We need the central plate of a 5-inch quadcopter frame, 2,000 a year. The first ones prove fits on rack sheet; flying ones follow.

Datum: middle of the motors, nose to -x.
- Below: four arm roots, 20 mm wide, 50.5 degrees from x. Their M3 screws at (±17.5, ±23) and (±7.5, ±7.5) pull on press nuts for 4.2 mm holes. Each arm brings 13 N of lift, 110 mm out.
- Above: flight controller grommets at (±15.25, ±15.25), for 4.5 mm holes in a 2 mm panel. M3 standoffs at (-33, 0), (33, ±14) and (70, ±8).
- Nose: two 3 mm camera plates, inner faces 28 mm apart on standoffs, ending at x -33 at this height. Each has a slot 7.15 long and 2.2 high, centred on x -40.5, with its lower corners rounded 0.65 mm and its edges chamfered 0.5 mm. They must stand on this part and be gripped by it.
- Tail: a radio with M2 holes 20 mm square.

The grommets ask for a 2 mm panel, so this is a flat plate, routed from phenolic laminate for the fit set and from carbon-epoxy for flight.

Four 20 mm lobes cover the arm roots out to 36.5 mm, so each arm is backed beyond its outer screw. The waists at the two sides are rounded at 8.5 mm.

The nose is 28.08 mm wide, 0.08 more than the standoffs, so the camera plates clamp its sides as their screws seat. A 7 mm tongue on each side passes through the plate's slot and ends flush with its outer face. The tongue stops 2.5 mm short of the front edge, which leaves a shoulder at each end of it to clamp on.

The tail narrows towards the rear standoffs. Two slots, 2.2 mm wide, replace four radio holes: their ends make the 20 mm square, and a strap can pass through them. Both faces are chamfered 0.3 mm to spare the wires.

CAD program (FreeCAD, mm):

```python
"""Main plate."""

import math
import FreeCAD as App
import Part
from FreeCAD import Vector

PLATE_T = 2
CAGE_T = 3
M3_HOLE = 3.2
M2_HOLE = 2.2
PLATE_CHAMFER = 0.3
SLOT_R = 0.65  # in the tongue's roots and its slot's lower corners; the other piece's chamfer clears it
TAB_R = 0.5  # leads a tab into its slot
ARM_ANGLE = 50.5
ARM_W = 20
LOBE_AT = 26.5
WAIST_R = 8.5
OUTER_SCREW = (17.5, 23)
INNER_SCREW = (7.5, 7.5)
STACK = 30.5  # flight controller pattern, 30.5 x 30.5, M3
GROMMET_HOLE = 4.5
NUT_HOLE = 4.2
DECK_W = 40
TAPER_X = 16.5
TAPER_ANGLE = 8.5
TAIL_X = 74
TAIL_R = 4
FRONT_UPRIGHT = (-33, 0)
MIDDLE_UPRIGHT = (33, 14)
REAR_UPRIGHT = (70, 8)
NOSE_X = -46.5
TONGUE_X, TONGUE_L = -40.5, 7  # it stops short of the front edge, so the nose has a shoulder at each end of it
NOSE_BLEND_R = 6
TAIL_BLEND_R = 20
RADIO_PATTERN = 20  # receiver and video transmitter pattern, 20 x 20, M2
RADIO_X = 49.5
CAGE_GAP = 28  # full-size flight camera, gripped between the camera plates by its M2 side screws; the standoffs between them are as long
NOSE_GRIP = 0.08  # the main plate's nose is this much wider, so the camera plates clamp its shoulders as they seat on their standoffs
NOSE_W = CAGE_GAP + NOSE_GRIP


def both_sides(points):
    return [(x, side * y) for x, y in points for side in (1, -1)]


def quarters(x, y):
    return [(x, y), (-x, y), (-x, -y), (x, -y)]


UPRIGHTS = [FRONT_UPRIGHT, *both_sides([MIDDLE_UPRIGHT, REAR_UPRIGHT])]
CLAMP_SCREWS = quarters(*OUTER_SCREW) + quarters(*INNER_SCREW)


def polar(x, y, radius, angle):
    a = math.radians(angle)
    return Vector(x + radius * math.cos(a), y + radius * math.sin(a), 0)


def tail_half_width(x, inset=0):
    taper = math.radians(TAPER_ANGLE)
    return DECK_W / 2 - (x - TAPER_X) * math.tan(taper) - inset / math.cos(taper)


def rims(plate):
    """The edges of a plate's two faces. They are eased wherever a hand, wire or strap can touch."""
    return [e for e in plate.Edges if e.BoundBox.ZLength < PLATE_T / 2]


def prism(rounds):
    """A plate bounded by arcs (x, y, radius, start angle, end angle), with straight lines between them."""
    edges = []
    for i, (x, y, r, start, end) in enumerate(rounds):
        last = polar(*rounds[i - 1][:3], rounds[i - 1][4])
        first = polar(x, y, r, start)
        if last.distanceToPoint(first) > 1e-6:
            edges.append(Part.LineSegment(last, first).toShape())
        edges.append(Part.Arc(first, polar(x, y, r, (start + end) / 2), polar(x, y, r, end)).toShape())
    return Part.Face(Part.Wire(edges)).extrude(Vector(0, 0, PLATE_T))


def holes(points, diameter):
    return [Part.makeCylinder(diameter / 2, PLATE_T, Vector(x, y, 0)) for x, y in points]


lobe_x, lobe_y, _ = polar(0, 0, LOBE_AT, ARM_ANGLE)
waist_y = (ARM_W / 2 + WAIST_R) / math.cos(math.radians(ARM_ANGLE))

# The blend touches both the side of the nose and the front lobe
blend_y = NOSE_W / 2 + NOSE_BLEND_R
blend_x = -lobe_x - math.sqrt((ARM_W / 2 + NOSE_BLEND_R) ** 2 - (lobe_y - blend_y) ** 2)
nose_angle = 180 + math.degrees(math.asin((lobe_y - blend_y) / (ARM_W / 2 + NOSE_BLEND_R)))

# The tail's blend touches both the tail's edge and the rear lobe
lobe_offset = (lobe_y - tail_half_width(lobe_x)) * math.cos(math.radians(TAPER_ANGLE))
tail_reach = ARM_W / 2 + TAIL_BLEND_R
tail_angle = math.degrees(math.asin((TAIL_BLEND_R - lobe_offset) / tail_reach)) - TAPER_ANGLE
tail_blend = polar(lobe_x, lobe_y, tail_reach, tail_angle)

tongue_front, tongue_back = TONGUE_X - TONGUE_L / 2, TONGUE_X + TONGUE_L / 2
root_y = NOSE_W / 2 + SLOT_R
tip_y = CAGE_GAP / 2 + CAGE_T - TAB_R

# One side of the outline, from the tail to the nose
side = [
    (TAIL_X - TAIL_R, tail_half_width(TAIL_X - TAIL_R, TAIL_R), TAIL_R, 0, 90 - TAPER_ANGLE),
    (tail_blend.x, tail_blend.y, TAIL_BLEND_R, 270 - TAPER_ANGLE, 180 + tail_angle),
    (lobe_x, lobe_y, ARM_W / 2, tail_angle, 90 + ARM_ANGLE),
    (0, waist_y, WAIST_R, ARM_ANGLE - 90, -ARM_ANGLE - 90),
    (-lobe_x, lobe_y, ARM_W / 2, 90 - ARM_ANGLE, nose_angle),
    (blend_x, blend_y, NOSE_BLEND_R, nose_angle - 180, -90),
    (tongue_back + SLOT_R, root_y, SLOT_R, -90, -180),
    (tongue_back - TAB_R, tip_y, TAB_R, 0, 90),
    (tongue_front + TAB_R, tip_y, TAB_R, 90, 180),
    (tongue_front - SLOT_R, root_y, SLOT_R, 0, -90),
    (NOSE_X + TAB_R, NOSE_W / 2 - TAB_R, TAB_R, 90, 180),
]
other_side = [(x, -y, r, -end, -start) for x, y, r, start, end in reversed(side)]

plate = prism(side + other_side)
for x, y in both_sides([(RADIO_X, RADIO_PATTERN / 2)]):
    plate = plate.cut(prism([
        (x + RADIO_PATTERN / 2, y, M2_HOLE / 2, -90, 90),
        (x - RADIO_PATTERN / 2, y, M2_HOLE / 2, 90, 270),
    ]))
plate = plate.makeChamfer(PLATE_CHAMFER, rims(plate))
plate = plate.cut(
    holes(CLAMP_SCREWS, NUT_HOLE)
    + holes(quarters(STACK / 2, STACK / 2), GROMMET_HOLE)
    + holes(UPRIGHTS, M3_HOLE)
)

result = plate
Part.show(result)
```
